Each of a spraying drone's eight arms folds up 80° on this part, which ties it to two hub plates; 1,200 a year, in spray and wash water. From the pivot axis (x outward, z up), the plates' faces lie at z −40 and +36: the lower is 3 mm thick with a 24 mm hole at x 48, the upper is 4 mm thick with a slot 45 mm wide, its corners rounded to 8.5 mm, ending at x −23, both have M4 holes at x −14 and 86, y ±27.5, and an M6 landing-gear bolt rises at x 93 on four. It holds 14 mm bushes with 1 mm flanges beside a 43.9 mm wide knuckle (46 mm round from x 28, which rests on it when folded), 44 mm friction rings on faces 64 mm apart, the arm's 38 mm neck, two lock jaws on upright 6 mm shoulder screws at x 114, y ±38, with ears 42 mm apart, and an M25 cable gland at z −15, while the rotor lifts 340 N at x 1,170.

Thrust pulls on the jaws with 340 x 1,170 / 114 = 3.5 kN, and the pivot pushes back with nearly as much. I mill the bracket from 7075 billet and ream both bush seats in line.

It is a channel 46 mm wide, open on top so that the arm can rise. Its back wall stands where the folded knuckle's crown arrives: 28 cos 80° − 23 sin 80° = −17.8 mm. A sill at z −19 carries the level neck.

The moment reaches the plates as about 4.8 kN each way. A 23.9 mm boss, 2.8 mm high, enters the lower plate's hole, and a tongue 28 mm wide bears on the end of the upper plate's slot. The M4 screws only clamp.

A 10 mm hole through the boss drains the channel. Pockets 7 mm deep thin the 9 mm side walls to 2 mm. They start at x 23, just clear of the friction rings.

The model, in build123d:

```python
"""Fold bracket. Channel between the hub plates. Its back wall stops the folded arm, its sill the open one; it drains through its boss."""

import math
from build123d import *

SIDES = (-1, 1)
PITCH = {2.5: 0.45, 3: 0.5, 4: 0.7, 5: 0.8, 6: 1, 8: 1.25, 10: 1.5}  # ISO metric coarse
FOLD_STOP = 80  # just short of where the eight pods would meet
BRACKET_BACK, BRACKET_FRONT = -23, 108
BRACKET_W = 64
BRACKET_LOW, BRACKET_HIGH = -40, 36
CHANNEL_W, CHANNEL_FLOOR, CHANNEL_CORNER = 46, -37, 8.5
SILL_X = 87  # the arm's neck lies on the sill
BRACKET_SCREWS = [(x, side * 27.5) for x in (-14, 86) for side in SIDES]  # M4, which only clamp
BRACKET_TAP = 12
TONGUE_W, KEY_X, KEY_D, KEY_H, KEY_PLAY, DRAIN_D = 28, 48, 24, 2.8, 0.1, 10
RELIEF_AT, RELIEF_L, RELIEF_H, RELIEF_DEPTH = (52, -2), 58, 68, 7  # lightening pockets
GEAR_BOLT_X, GEAR_TAP = 93, 15
ARM_GLAND_Z = -15
ARM_GLAND_THREAD = 25
BUSH_D = 14
POST_X, POST_Y, POST_D, POST_H, POST_ROOT_Y = 114, 38, 12, 42, 29
POSTS = [(POST_X, side * POST_Y) for side in SIDES]
JAW_PIN_D = 6
JAW_PIN_SEAT = 4
KNUCKLE_D = 46
FORK_L = 28
CHANNEL_BACK = FORK_L * math.cos(math.radians(FOLD_STOP)) - KNUCKLE_D / 2 * math.sin(math.radians(FOLD_STOP))  # the folded knuckle's crown meets it
NECK_D = 38
DECK_T = 4
DOWN = (Align.CENTER, Align.CENTER, Align.MAX)
ALONG_Y = (-90, 0, 0)


def underside(z):
    """A plane that looks down; it mirrors y."""
    return Plane((0, 0, z), x_dir=(1, 0, 0), z_dir=(0, 0, -1))


def drilled(plane, places, d, depth):
    with Locations(*[plane.location * Pos(*place) for place in places]):
        Cylinder(d / 2, depth, align=DOWN, mode=Mode.SUBTRACT)


def tapped(plane, places, d, depth):
    """Blind threads, drilled three pitches deeper."""
    drilled(plane, places, d, depth)
    drilled(plane, places, d - PITCH[d], depth + 3 * PITCH[d])


CENTRE = [(0, 0)]

with BuildPart() as bracket:
    with Locations((BRACKET_BACK, 0, BRACKET_LOW)):
        Box(BRACKET_FRONT - BRACKET_BACK, BRACKET_W, BRACKET_HIGH - BRACKET_LOW, align=(Align.MIN, Align.CENTER, Align.MIN))
    with BuildSketch(mode=Mode.PRIVATE) as posts:  # the jaws hinge on these
        with Locations((BRACKET_FRONT, BRACKET_W / 2)):
            Rectangle(2 * POST_D, BRACKET_W / 2, align=Align.MAX)
        SlotCenterPoint((BRACKET_FRONT, BRACKET_W / 2), (POST_X, POST_Y), POST_D)
        fillet(posts.vertices().sort_by_distance((BRACKET_FRONT - POST_D, BRACKET_W / 2))[0], CHANNEL_CORNER)
        with Locations((BRACKET_FRONT, POST_ROOT_Y)):
            Rectangle(POST_D, POST_Y, align=(Align.MIN, Align.MAX), mode=Mode.SUBTRACT)
        mirror(about=Plane.XZ)
    extrude(posts.sketch, POST_H / 2, both=True)
    for floor, end in ((CHANNEL_FLOOR, SILL_X), (-NECK_D / 2, 2 * BRACKET_FRONT)):
        with BuildSketch(Plane.XY.offset(floor)):
            with Locations((CHANNEL_BACK, 0)):
                RectangleRounded(end - CHANNEL_BACK, CHANNEL_W, CHANNEL_CORNER, align=(Align.MIN, Align.CENTER))
        extrude(amount=BRACKET_HIGH - floor, mode=Mode.SUBTRACT)
    for side in SIDES:
        with BuildSketch(Plane.XZ.offset(side * BRACKET_W / 2)):
            with Locations(RELIEF_AT):
                RectangleRounded(RELIEF_L, RELIEF_H, CHANNEL_CORNER)
        extrude(amount=-side * RELIEF_DEPTH, mode=Mode.SUBTRACT)
    Cylinder(BUSH_D / 2, BRACKET_W, rotation=ALONG_Y, mode=Mode.SUBTRACT)
    drilled(Plane((BRACKET_BACK, 0, ARM_GLAND_Z), z_dir=(-1, 0, 0)), CENTRE, ARM_GLAND_THREAD, -BRACKET_BACK)
    with Locations((BRACKET_BACK, 0, BRACKET_HIGH)):
        Box(CHANNEL_BACK - BRACKET_BACK, TONGUE_W, DECK_T, align=(Align.MIN, Align.CENTER, Align.MIN))
    with Locations((KEY_X, 0, BRACKET_LOW)):
        Cylinder((KEY_D - KEY_PLAY) / 2, KEY_H, align=DOWN)
        Hole(DRAIN_D / 2)
    tapped(Plane.XY.offset(BRACKET_HIGH), BRACKET_SCREWS, 4, BRACKET_TAP)
    tapped(underside(BRACKET_LOW), BRACKET_SCREWS, 4, BRACKET_TAP)
    tapped(underside(BRACKET_LOW), [(GEAR_BOLT_X, 0)], 6, GEAR_TAP)
    for plane in (Plane.XY.offset(POST_H / 2), underside(-POST_H / 2)):
        tapped(plane, POSTS, 5, JAW_PIN_SEAT + BRACKET_TAP)
        drilled(plane, POSTS, JAW_PIN_D, JAW_PIN_SEAT)

result = bracket.part
```
